The roof of a camera quadcopter, on which its battery rides.

- Rests on eight standoffs with M3 threads, at (±9.5, ±32), (±15, 93) and (±10.5, -96) mm from the craft's centre, y forward.
- Battery: 1.1 kg, on a pad 26 x 54 mm centred at y = 1. In a full climb it presses with 75 N. A 20 mm strap passes under the plate at y = 19.
- Camera below: pivot at y = 85, 21 mm under the plate. The lens reaches 19 mm from the pivot, is 14 mm across, and tilts up to 45 degrees. The roof must not cover the lens at any angle.
- Two upright camera plates are clamped from above at x = ±9.5 to ±12, y = 66 to 80.
- A capacitor and the battery leads are tied under the right and left edges at y = -56.5.
- Sun and dust; 12,000 needed yearly.

The battery decides the thickness. Its 75 N lies between standoffs 64 mm apart and gives 694 N mm at the middle. A carbon-epoxy plate 30 mm wide and 2 mm thick then sees 35 MPa and sags about 0.3 mm, which is stiff enough, so I rout it from 2 mm sheet.

At the nose, a notch runs back to y = 92.5 between two ears that hold the front standoffs. Without it the plate would lie over the lens when the camera looks up. Behind the notch the plate stays solid over the camera plates, so it can press them down.

At y = -56.5 a window leaves a rail 9.5 mm wide on each side for the cable ties, and the outer edge is set in there to 14 mm from the centreline, which keeps the ties from sliding. There are also two narrow slots, a round-ended window near the nose and a tail notch.

The part in CadQuery (millimetres):

```python
"""Top plate."""

import math

import cadquery as cq

QUADRANTS = [(1, -1), (1, 1), (-1, 1), (-1, -1)]
M3_CLEAR = 3.2
TOP_T = 2
NOSE_POST, MID_POST, TAIL_POST = (15, 93), (9.5, 32), (10.5, -96)
RAIL_X = 14  # the top plate's edge, where the ties go round it
TOP_HALF = [(8, 92.5, 9), (10, 104.5, 1.2), (16.8, 98, 6), (19.4, 92.5, 3.5), (15, 82, 14), (15, -22, 8), (16.5, -27, 6), (16.5, -48, 4),
            (RAIL_X, -54, 2), (RAIL_X, -59, 2), (15.8, -63, 3), (15.8, -86, 10), (14.8, -100.5, 3.5), (6.5, -100.5, 3), (4.5, -85, 3.5)]
TOP_WINDOW_HALF = [(2, -41, 3), (9, -50, 2), (4.5, -54, 2), (4.5, -60, 4), (3, -72, 2.5)]
NOSE_WINDOW = (72, 9, 26)  # y, width, length
TIE_SLOT = (12, -78, 2.4, 9)  # x, y, width, length


def outline(corners):
    """A closed wire through corners (x, y, radius)."""
    points = [cq.Vector(x, y) for x, y, _ in corners]
    path = cq.Workplane("XY")
    for i, (_, _, r) in enumerate(corners):
        corner = points[i]
        back = (points[i - 1] - corner).normalized()
        ahead = (points[(i + 1) % len(points)] - corner).normalized()
        half_angle = back.getAngle(ahead) / 2
        setback = r / math.tan(half_angle)
        start, end = corner + back * setback, corner + ahead * setback
        middle = corner + (back + ahead).normalized() * (r / math.sin(half_angle) - r)
        path = path.lineTo(start.x, start.y) if i else path.moveTo(start.x, start.y)
        path = path.threePointArc((middle.x, middle.y), (end.x, end.y))
    return path.close()


def both_sides(half):
    return [*half, *[(-x, y, r) for x, y, r in reversed(half)]]


def pair(x, y):
    return [(x, y), (-x, y)]


def four(x, y):
    return [(sx * x, sy * y) for sx, sy in QUADRANTS]


MID_POSTS = four(*MID_POST)
END_POSTS = pair(*NOSE_POST) + pair(*TAIL_POST)

(x, y, width, length), (nose_y, nose_w, nose_l) = TIE_SLOT, NOSE_WINDOW
plate = (
    outline(both_sides(TOP_HALF))
    .extrude(TOP_T)
    .cut(outline(both_sides(TOP_WINDOW_HALF)).extrude(TOP_T))
    .cut(cq.Workplane("XY").pushPoints([(0, nose_y)]).slot2D(nose_l, nose_w, 90).extrude(TOP_T))
    .cut(cq.Workplane("XY").pushPoints(pair(x, y)).slot2D(length, width, 90).extrude(TOP_T))
    .cut(cq.Workplane("XY").pushPoints(MID_POSTS + END_POSTS).circle(M3_CLEAR / 2).extrude(TOP_T))
)

result = plate
```
